Each driven wheel runs under a cover that parts the plants, whichever way the robot goes. The cover splits along the wheel's plane, and you are designing the side wall of one half. Origin: the wheel's middle, at ground level.

A flat top closes the cover at 288 mm. Inside, the motor reaches 134 mm sideways and 216 mm lengthwise. Outside, stay within 170 mm sideways and 370 mm lengthwise. Leave at least 30 mm above level soil.

At one nose, the other half puts M5 threads behind your wall, 13 mm from the split, 80 mm above and below mid-height. At the other nose, a strap welded inside your wall reaches 25 mm past the split and holds the same threads for the other half. The half must draw off sideways. Stems brush along it and stones hit it.

Four covers, two halves each: 80 a year.

Plants should slide off at either end, so the wall runs to a blunt nose both ways. Seen from above it has a straight side 430 mm long at 145 mm from the middle, then flanks that close in at about 41°, and a 35 mm half nose at each end, 340 mm from the wheel. The straight side clears the motor by 9.5 mm inside the sheet.

That outline takes four folds in one strip of 1.5 mm S235, with a 3 mm inside radius. A curved nose would need rolling or a press tool.

The wall is 253 mm high and ends 35 mm above the soil. There is no floor and no return at the bottom, so mud falls out and the half can be drawn off past the wheel.

Only one nose has holes, two of 5.5 mm. The ends are otherwise symmetrical, so the same piece, turned half round, makes the opposite half. It is painted after the top is welded on.

CAD program (build123d, mm):

```python
"""Cover skirt. Its lower edge lies on z = 0, which is 35 mm above the ground."""

from build123d import *

M5_HOLE = 5.5
CROWN_Z = 278
CROWN_T = 10
POD_L, POD_W, POD_SIDE, POD_NOSE, POD_FOOT, POD_T, POD_R = 680, 290, 430, 70, 35, 1.5, 3
NOSE_SCREWS = [(13, -80), (13, 80)]
POD_Z = CROWN_Z + CROWN_T
POD_H = POD_Z - POD_FOOT
POD_HALF = [(-POD_L / 2, 0), (-POD_L / 2, POD_NOSE / 2), (-POD_SIDE / 2, POD_W / 2), (POD_SIDE / 2, POD_W / 2), (POD_L / 2, POD_NOSE / 2), (POD_L / 2, 0)]
X = Vector(1, 0, 0)
Y = Vector(0, 1, 0)
Z = Vector(0, 0, 1)
ON_BASE = (Align.CENTER, Align.CENTER, Align.MIN)
CUT = Mode.SUBTRACT


def at(point, z=Z, x=None):
    """The place whose z, and x if it matters, point the given ways."""
    z = Vector(z).normalized()
    return Location(Plane(Vector(point), x_dir=x or (X if abs(z.X) < 1e-6 else Z if abs(z.Z) < 1e-6 else Y), z_dir=z))


def barrel(d, start, way, length, mode=Mode.ADD):
    with Locations(at(start, way)):
        Cylinder(d / 2, length, align=ON_BASE, mode=mode)


def cross_hole(d, centre, way, reach=40):
    barrel(d, Vector(centre) - way * reach, way, 2 * reach, CUT)


def folded(points, thickness, radius):
    """The section of a bent sheet; the points run clockwise along its outer face."""
    outer = [Vector(p) for p in points]
    normals = [(b - a).normalized().cross(Z) for a, b in zip(outer, outer[1:])]
    inner = [p + (m + n) * thickness / (1 + m.dot(n)) for p, m, n in zip(outer, normals[:1] + normals, normals + normals[-1:])]
    with BuildSketch(mode=Mode.PRIVATE) as sketch:
        Polygon(*inner, *outer[::-1], align=None)
        for k, (m, n) in enumerate(zip(normals, normals[1:]), 1):
            convex, hollow = (outer[k], inner[k]) if m.cross(n).Z < 0 else (inner[k], outer[k])
            fillet(sketch.vertices().sort_by_distance(convex)[0], radius + thickness)
            fillet(sketch.vertices().sort_by_distance(hollow)[0], radius)
    return sketch.sketch


with BuildPart() as part:
    extrude(folded(POD_HALF, POD_T, POD_R), POD_H, dir=Z)
    for y, z in NOSE_SCREWS:
        cross_hole(M5_HOLE, (POD_L / 2, y, POD_H / 2 + z), X, 2 * POD_T)

result = part.part
```
